A servo lifts a model's snow blade through this link. Sideways positions are from the vehicle's centre plane.

- Servo end: a 1.5 mm hole in a 2 mm disc that lies 1.9 to 3.9 mm to the left.
- Blade end: a 1.8 mm eye, countersunk on both faces, in a lever that lies 1.5 to 7 mm to the right.
- Distance between the two holes: 61.3 mm.
- Between them the link passes a slot 1.8 mm wide on the centre plane and must not touch it.
- It turns in both holes through the whole lift, and has to stay in them without extra parts.
- Force: up to 32 N, pull or push, limited by a slipping coupling at the servo.
- Snow and meltwater. 20 a year.

Push decides the wire's size. At 1.2 mm the rod buckles at π² x 190,000 x 0.102 / 61.3² = 51 N, above the 32 N limit. At 1 mm it would buckle at about 25 N. In the slot, 1.2 mm leaves 0.3 mm a side while the rod is centred.

Each end is a Z bend: a leg through the hole, then a 4 mm tail along the rod that keeps it hooked in. The legs go opposite ways, 5.8 mm to the left and 7.9 mm to the right, so the straight part is drawn on the centre plane. The right tail clears the lever by 0.3 mm.

The rod doesn't stay clear of a slot 1.8 mm wide. It can slide to the right by 0.9 mm at the lever, until it meets the lever's face, and by about 0.5 mm at the disc, until a bend jams in the hole. That makes about 0.7 mm at the slot, where there is room for 0.3 mm. A 32 N push also bows the rod over 1 mm to the left. So the designer of the model's shell, which has the slot, is asked to widen it from 1.8 to 6 mm, which leaves 2.4 mm a side. Its rounded top must also rise by 2 mm, or it would leave only 1.6 mm a side at full lift. The rod is drawn for that slot, and the push test below must confirm that it stays clear. Until the slot is changed, the rod touches it.

The offset costs strength. Pulling at the middle of the lever's thickness, 32 N x 4.25 mm bends the wire to about 800 MPa. That calls for spring-hard wire, and stainless 301 also stands meltwater. The same offset eats into the buckling margin, so a push test is needed. Bends have a 2.4 mm radius, twice the wire's diameter.

CAD program (CadQuery, mm):

```python
"""Pushrod. Origin on the centre plane, on the axis of the hole in the servo's disc (the horn); x runs to the blade end, y to the left."""

import math
import cadquery as cq


def polar(radius, angle):
    return radius * math.cos(math.radians(angle)), radius * math.sin(math.radians(angle))


RUN = 0.3
PIVOT_X = 83
PIVOT_Z = 47.5
ARM_ANGLE = 24
WEB_Y = 7
LEVER_EYE = (25, 12.5)
SERVO_X = 33
SERVO_Z = 62
SERVO_SHAFT_OFF = 10
HORN_T = 2
HORN_Y = 1.9
CRANK_R = 8
CRANK_ANGLE = 116
HORN_X = SERVO_X + SERVO_SHAFT_OFF
ROD_D = 1.2
ROD_BEND_R = 2.4
ROD_TAIL = 4
CRANK_PIN = cq.Vector(HORN_X, SERVO_Z) + cq.Vector(*polar(CRANK_R, CRANK_ANGLE))
LEVER_PIN = (
    cq.Vector(PIVOT_X, PIVOT_Z)
    + cq.Vector(*polar(LEVER_EYE[0], ARM_ANGLE))
    + cq.Vector(*polar(LEVER_EYE[1], ARM_ANGLE + 90))
)
ROD_L = (LEVER_PIN - CRANK_PIN).Length
ROD_LEGS = (2 * HORN_Y + HORN_T, WEB_Y + ROD_D / 2 + RUN)  # through the horn, through the lever

rear, front = ROD_LEGS
path = (
    cq.Workplane("XY")
    .moveTo(-ROD_TAIL, rear)
    .lineTo(-ROD_BEND_R, rear)
    .tangentArcPoint((0, rear - ROD_BEND_R), relative=False)
    .lineTo(0, ROD_BEND_R)
    .tangentArcPoint((ROD_BEND_R, 0), relative=False)
    .lineTo(ROD_L - ROD_BEND_R, 0)
    .tangentArcPoint((ROD_L, -ROD_BEND_R), relative=False)
    .lineTo(ROD_L, ROD_BEND_R - front)
    .tangentArcPoint((ROD_L + ROD_BEND_R, -front), relative=False)
    .lineTo(ROD_L + ROD_TAIL, -front)
    .wire()
)
rod = cq.Workplane("YZ", origin=(-ROD_TAIL, rear, 0)).circle(ROD_D / 2).sweep(path)

result = rod
```
